Fitters reach a robot's rolling cable loop through a hand hole in the side of its cast base. For the rest of its life the hole must stay shut, and that is this part's job.

- Hand hole: 66 mm wide and 110 mm high, with 10 mm corners.
- Machined land round it: from the hole's centre about 58 mm to each side, 80 mm up and 86 mm down.
- Six M5 threads at x = ±44 and y = −65, 0 and 65 mm from the hole's centre.
- Gasket: rubber, 1.5 mm thick, squeezed to 1.25 mm.
- Inside: purge air, at most 0.2 bar if its regulator fails. Outside: splashed water, grit and the odd knock.
- It is removed only for service.

The load is small: 0.02 N/mm² on 66 × 110 mm is 145 N, about 24 N for each screw. A flat plate does it, with no rim or rib.

I choose 3 mm S235, laser-cut. The screws stand up to 88 mm apart across the hole, so thin sheet could bow between them and let the gasket go slack. At 3 mm the plate stays flat and takes a knock.

The outline is 108 × 152 mm with 12 mm corners. This leaves at least 4 mm of the land free all round, so a cast edge that strays doesn't show as an overhang. It overlaps the hole by 21 mm on every side, which is room for a 5.5 mm screw hole with gasket on both sides of it. After deburring it is painted.

CAD program (CadQuery, mm):

```python
"""Hatch cover."""

import cadquery as cq

CLEAR = {5: 5.5}
COVER = 3
HATCH_WIDTH, HATCH_HEIGHT, HATCH_CORNER = 108, 152, 12
HATCH_SCREWS = [(x, y) for x in (-44, 44) for y in (-65, 0, 65)]

result = (
    cq.Workplane("XY")
    .rect(HATCH_WIDTH, HATCH_HEIGHT)
    .extrude(COVER)
    .edges("|Z")
    .fillet(HATCH_CORNER)
    .pushPoints(HATCH_SCREWS)
    .circle(CLEAR[5] / 2)
    .cutThruAll()
)
```
